A robot's gripper closes two fingers on parallel links. A screw pulls a nut along the gripper's axis, and this link turns that pull into the finger's swing. Distances are from its fixed pivot.

- Pivot: a 5 mm pin across a 24 mm gap in the gripper's body. The link turns on it.
- Finger: 75 mm away, on a 5 mm pin that stays fast in the link. The finger's tongue is 10 mm thick and turns on the pin.
- Nut: a 4 mm pin that moves parallel to the gripper's axis, 21 mm inward of the pivot. It lies in an 8.4 mm gap in the nut, and the link must reach into that gap.
- The link leans from 6° inward to 44° outward. At 18° outward the nut's pin is level with the pivot.
- The nut's pin pushes with up to 1,500 N, either way.

A year's need is 120.

The nut's pin decides the material. It presses 1,500 N onto an 8 mm wide flat, and a 4 mm pin on steel then makes about 1.9 GPa of contact pressure. Aluminium would be dented, so the link is 42CrMo4 with its lever hardened at the slot.

The pin moves straight while the link swings, so the lever has an open slot of 4.1 mm. The lever is set 18° off square to the link and so lies level near mid-swing. The pin then slides only from 21 to 23.3 mm along it, and the prongs end at 25 mm.

The body is 23.6 mm thick, which fills the 24 mm gap and keeps the finger from twisting. Its end is forked 10.2 mm wide for the tongue. Both holes are reamed while the piece is solid: 5.03 mm to turn on the pivot, 4.97 mm to grip the finger's pin.

The model, in CadQuery:

```python
"""Outer link."""

import cadquery as cq

JAW_SWING = 18
OUTER_PIVOT = (33, 52)
LINK = 75
NUT_PIN_X = 12

PIN_TIGHT = 4.97
PIN_FREE = 5.03
NUT_PIN = 4
LINK_HALF, TONGUE = 11.8, 5


def jaw_link(fork):
    """From its pivot in the gripper body along z to the fork that holds the finger."""
    link = (
        cq.Workplane("XZ")
        .moveTo(0, LINK / 2).slot2D(LINK + 2 * 5.3, 2 * 5.3, 90)
        .moveTo(0, 0).circle(PIN_FREE / 2)
        .moveTo(0, LINK).circle(PIN_TIGHT / 2)
        .extrude(LINK_HALF, both=True)
    )
    gap = (
        cq.Workplane("XY", origin=(0, 0, LINK - fork))
        .rect(12, 2 * (TONGUE + 0.1))
        .extrude(fork + 12)
    )
    return link.cut(gap)


reach = OUTER_PIVOT[0] - NUT_PIN_X
lever = (
    cq.Workplane("XZ")
    .polyline([(-3, -4.2), (-3, 4.2), (3 - reach, 6.2), (-reach - 4, 4.2), (-reach - 4, -4.2), (3 - reach, -6.2)])
    .close()
    .extrude(4, both=True)
    .edges("|Y").edges("<X").fillet(1)
    .edges("|Y").edges(">Z or <Z").fillet(6)
)
slot = (
    cq.Workplane("XZ")
    .moveTo(-reach - 3.4, 0)
    .slot2D(7.2 + NUT_PIN + 0.1, NUT_PIN + 0.1)
    .extrude(4, both=True)
)
lever = lever.cut(slot).rotate((0, 0, 0), (0, -1, 0), JAW_SWING)

result = jaw_link(13).union(lever)
```
